- This lid closes a drone's camera housing and carries the video antenna. Datum: centre of its underside, z up, nose toward -y.
- Below it stand four 3.4 mm posts at (±8, ±7.7), with pilot holes for 2 x 6 mm screws; the heads are 3.5 mm across. Side walls between the posts have inner faces at x = ±7.
- The camera tilts underneath and stops against the underside, which must be flat between the walls.
- The antenna's 1.6 mm stem rises at (12.2, 4.7), or mirrored on the other side at the customer's wish. It weighs 1.4 g and is held by a 2.5 x 0.8 mm cable tie.
- The antenna's plug, 2.8 x 2.05 mm end-on, has to pass down from above.
- Knocks in crashes: 30 N, down or sideways.
- Both radio bands, 2.4 and 5.8 GHz, must pass.
- Quantity: 300 a year.

Radio rules out metal here, so the lid is PA12. A plate 2 mm thick and 19 mm long carries 30 N at mid-span over the 14 mm between walls: 30 × 14 / 4 = 105 N mm on 12.7 mm³, or 8 MPa, against about 48 for the material.

An ear on each side lets the antenna go left or right. Its 3.6 mm hole passes the plug, whose end-on diagonal is 3.5 mm, and then leaves space for the tie beside the stem. The plug has only 0.1 mm to spare, less than the print's scatter, so a 3.6 mm drill is run through the ear holes after printing. The ears are the weak spot, and they set the lid's thickness. At 1.4 mm, the whole 30 N on an ear's tip would give 30 × 3.1 / 1.5 = 62 MPa across its hole, 29% over the material's 48 MPa, and an ear could break in a crash. The lid is therefore 2 mm thick, which gives 30 × 3.1 / 3.1 = 30 MPa. The 6 mm screws still reach 4 mm into the posts.

Powder printing makes the outline without a tool. Printed flat, its layers run out into the ears, so a pull on the antenna does not peel them apart. The top edges are rounded 0.3 mm, also around the ear holes where the tie bears. Four 2.2 mm holes clear the screws.

CAD program (FreeCAD, mm):

```python
"""Roof. The cage's lid, with an ear on each side for an antenna."""

import FreeCAD as App
import Part
from FreeCAD import Vector
from math import acos, atan2, cos, degrees, radians, sin, tan

M2_CLEAR = 2.2
POST_X = 8
POST_Y = 7.7
ROOF_T = 2  # for the ears, which take a 30 N knock on the tip
ROOF_CORNER_R = 1.8
ROOF_EDGE_R = 0.3
EAR_AT, EAR_R, EAR_ROOT_Y, EAR_BLEND = Vector(11.5, 4.6, 0), 3.8, -1.2, 2
EAR_HOLE_AT, EAR_HOLE_D = (12.2, 4.7), 3.6  # drilled to size after printing, so that the plug passes


def polar(r, angle):
    return Vector(r * cos(radians(angle)), r * sin(radians(angle)), 0)


def on_ear(angle):
    return EAR_AT + polar(EAR_R, angle)


def line(a, b):
    return Part.LineSegment(a, b).toShape()


side, end = POST_X + ROOF_CORNER_R, POST_Y + ROOF_CORNER_R
root, back = Vector(side, EAR_ROOT_Y, 0), Vector(POST_X, end, 0)
away = root - EAR_AT
front = on_ear(degrees(atan2(away.y, away.x) + acos(EAR_R / away.Length)))

# The blend between the side and the ear
along = (front - root).normalize()
setback = EAR_BLEND * tan(along.getAngle(Vector(0, 1, 0)) / 2)
blend_start = root - Vector(0, setback, 0)
blend_end = root + along * setback
blend_centre = blend_start + Vector(EAR_BLEND, 0, 0)
blend_mid = blend_centre + (root - blend_centre).normalize() * EAR_BLEND

corner_start, corner_end = Vector(POST_X, -end, 0), Vector(side, -POST_Y, 0)
corner_mid = Vector(POST_X, -POST_Y, 0) + polar(ROOF_CORNER_R, -45)
spline = Part.BSplineCurve()
spline.interpolate(
    Points=[on_ear(40), back],
    InitialTangent=polar(1, 40 + 90),
    FinalTangent=Vector(-1, 0, 0),
)
half = Part.Wire([
    Part.Arc(corner_start, corner_mid, corner_end).toShape(),
    line(corner_end, blend_start),
    Part.Arc(blend_start, blend_mid, blend_end).toShape(),
    line(blend_end, front),
    Part.Arc(front, on_ear(0), on_ear(40)).toShape(),
    spline.toShape(),
])
edges = [line(Vector(-POST_X, -end, 0), corner_start)]
edges += half.Edges
edges += [line(back, Vector(-POST_X, end, 0))]
edges += half.mirror(Vector(0, 0, 0), Vector(1, 0, 0)).Edges
outline = Part.Wire(Part.sortEdges(edges)[0])

roof = Part.Face(outline).extrude(Vector(0, 0, ROOF_T))
x, y = EAR_HOLE_AT
roof = roof.cut([
    Part.makeCylinder(EAR_HOLE_D / 2, ROOF_T + 2, Vector(sx * x, y, -1))
    for sx in (-1, 1)
])
top_edges = [e for e in roof.Edges if e.BoundBox.ZMin > ROOF_T - 0.01]
roof = roof.makeFillet(ROOF_EDGE_R, top_edges)
roof = roof.cut([
    Part.makeCylinder(M2_CLEAR / 2, ROOF_T + 2, Vector(sx * POST_X, sy * POST_Y, -1))
    for sx in (-1, 1)
    for sy in (-1, 1)
])

result = roof
Part.show(result)
```
